- Upright that holds a die casting machine's shot cylinder against 310 kN, which pushes it away from the fixed platen.
- Datum: its seat on the base, and the centre plane. The shot axis is set at 370 or 495 mm.
- Front: three stays pull on flanges, one of 146 mm at height 850, two of 120 mm at height 117, 170 to either side.
- The 155 mm barrel passes through. Four M24 bolts, 120 to either side, 80 below and 150 above its axis, clamp a front plate to the manifold behind. Guide bars 40 wide flank the plate, centred at 175.
- Rear: a lift cylinder's bracket, 144 x 93, centred at height 111.5.
- A 30 mm hose, 55 to the near side at height 198, rises with the cylinder. A cable passes 90 to the far side at height 205.
- Clamps hold the foot down: bodies 250 from centre, lips 35 up.
- 60 a year.

The support is a beam between the stays, pushed backward at the shot axis. I cut it from one S355 slab, so no weld lies in that path. It is flame cut, stress relieved, then milled and bored.

The raised position is worst. The lower stays then hold 310 x 355 / 733 = 150 kN, and 150 kN x 298 mm = 45 kN·m bends the plate at the lower bolts. The slots leave 192 mm of its 400 mm width there. With 140 mm of thickness and the chamfered rear corners that gives about 81 MPa.

Whatever passes through and rises with the cylinder has a slot 125 mm longer than it is wide: 156 mm for the barrel, 26 for the bolts and 40 for the hose. The cylinder can so change height without being taken off. The cable stays put and has a round hole.

The foot widens to 500 mm in two toes, 35 mm high, which fit under the clamps. Above the slots the plate narrows toward the single top stay. At about 320 kg it needs the M20 hole on top for a lifting eye.

The model, in CadQuery:

```python
"""Shot support.

x is 0 on its front face and runs to the rear. z is 0 at the underside of the machine's base, 645 below the support's seat."""

import cadquery as cq


def grid(us, vs):
    return [(u, v) for u in us for v in vs]


SIDES = (-1, 1)  # the operator's side, the far side
CLEAR = {4: 4.5, 5: 5.5, 6: 6.6, 8: 9, 10: 11, 12: 13.5, 16: 17.5, 20: 22, 24: 26}  # ISO 273
SEAT_Z = 645
AXIS_Z = 1140
SHOT_DROP = 125  # from the raised setting of the shot axis down to the low one
SHOT_Z = AXIS_Z - SHOT_DROP
SHOT_OD = 155
ROD_HOSE, ROD_HOSE_SLOT = (-55, 843), 40  # y, z; it rises with the shot unit
SUPPORT_T = 140
SUPPORT_HALF = 200
SUPPORT_FOOT = 230
SUPPORT_TOE = 250
SUPPORT_KNEE, SUPPORT_SHOULDER, SUPPORT_TOP, TOE_H = 805, 1410, 1570, 35
SUPPORT_OUTLINE = [
    (SUPPORT_TOE, SEAT_Z),
    (SUPPORT_TOE, SEAT_Z + TOE_H),
    (SUPPORT_FOOT, SEAT_Z + TOE_H),
    (SUPPORT_FOOT, SUPPORT_KNEE, 10),
    (SUPPORT_HALF, SUPPORT_KNEE + 25, 25),
    (SUPPORT_HALF, SUPPORT_SHOULDER, 30),
    (80, SUPPORT_TOP, 50),
]  # y, z, corner radius
SUPPORT_CHAMFERS = [
    [
        (SUPPORT_T - 42, s * (SUPPORT_HALF + 6)),
        (SUPPORT_T + 7, s * (SUPPORT_HALF + 6)),
        (SUPPORT_T + 7, s * (SUPPORT_HALF - 36)),
    ]
    for s in SIDES
]
CHAMFER_Z = 935
GIB_Y = 175
GIB_SCREWS = (880, 1085, 1290)
TOP_STAY_Z = 1495
LOW_STAYS = grid((-170, 170), (762,))
TOP_FLANGE, LOW_FLANGE = (114, 10, 108), (96, 8, 90)  # screw circle, screws, start angle
STAYS = [(TOP_FLANGE, (0, TOP_STAY_Z)), *[(LOW_FLANGE, stay) for stay in LOW_STAYS]]
CLAMP_BOLTS = grid((-120, 120), (-80, 150))
SUPPORT_SLOTS = [
    (SHOT_OD + 1, (0, SHOT_Z)),
    (ROD_HOSE_SLOT, ROD_HOSE),
    *[(CLEAR[24], (y, SHOT_Z + z)) for y, z in CLAMP_BOLTS],
]  # width, lower centre
LIFT_BLOCK_Z = (710, 803)
SHOT_CABLE_HOLE = (90, 850)


def both(half):
    """The whole of an outline that is symmetric about u = 0, from its right half."""
    return [*half, *[(-c[0], *c[1:]) for c in half[::-1]]]


corners = both(SUPPORT_OUTLINE)
support = cq.Workplane("YZ").polyline([c[:2] for c in corners]).close().extrude(SUPPORT_T)
for y, z, r in (c for c in corners if len(c) > 2):
    support = support.edges(cq.selectors.NearestToPointSelector((SUPPORT_T / 2, y, z))).fillet(r)

for corner in SUPPORT_CHAMFERS:
    support = support.cut(
        cq.Workplane("XY", origin=(0, 0, CHAMFER_Z))
        .polyline(corner)
        .close()
        .extrude(SUPPORT_TOP - CHAMFER_Z)
    )

for w, (y, z) in SUPPORT_SLOTS:
    support = support.cut(
        cq.Workplane("YZ")
        .center(y, z + SHOT_DROP / 2)
        .slot2D(w + SHOT_DROP, w, 90)
        .extrude(SUPPORT_T)
    )

support = support.cut(
    cq.Workplane("YZ").pushPoints([SHOT_CABLE_HOLE]).circle(56 / 2).extrude(SUPPORT_T)
)

for (d, count, start), (y, z) in STAYS:
    support = support.cut(
        cq.Workplane("YZ", origin=(0, y, z))
        .polarArray(d / 2, start, 360, count)
        .circle(12 / 2)
        .extrude(42)
    )

support = support.cut(
    cq.Workplane("YZ").pushPoints(grid((-GIB_Y, GIB_Y), GIB_SCREWS)).circle(10 / 2).extrude(28)
)

# lift block screws
support = support.cut(
    cq.Workplane("YZ", origin=(SUPPORT_T - 40, 0, sum(LIFT_BLOCK_Z) / 2))
    .rarray(112, 44, 2, 2)
    .circle(16 / 2)
    .extrude(40)
)

# for a lifting eye
support = support.cut(
    cq.Workplane("XY", origin=(SUPPORT_T / 2, 0, SUPPORT_TOP - 40)).circle(20 / 2).extrude(40)
)

result = support
```
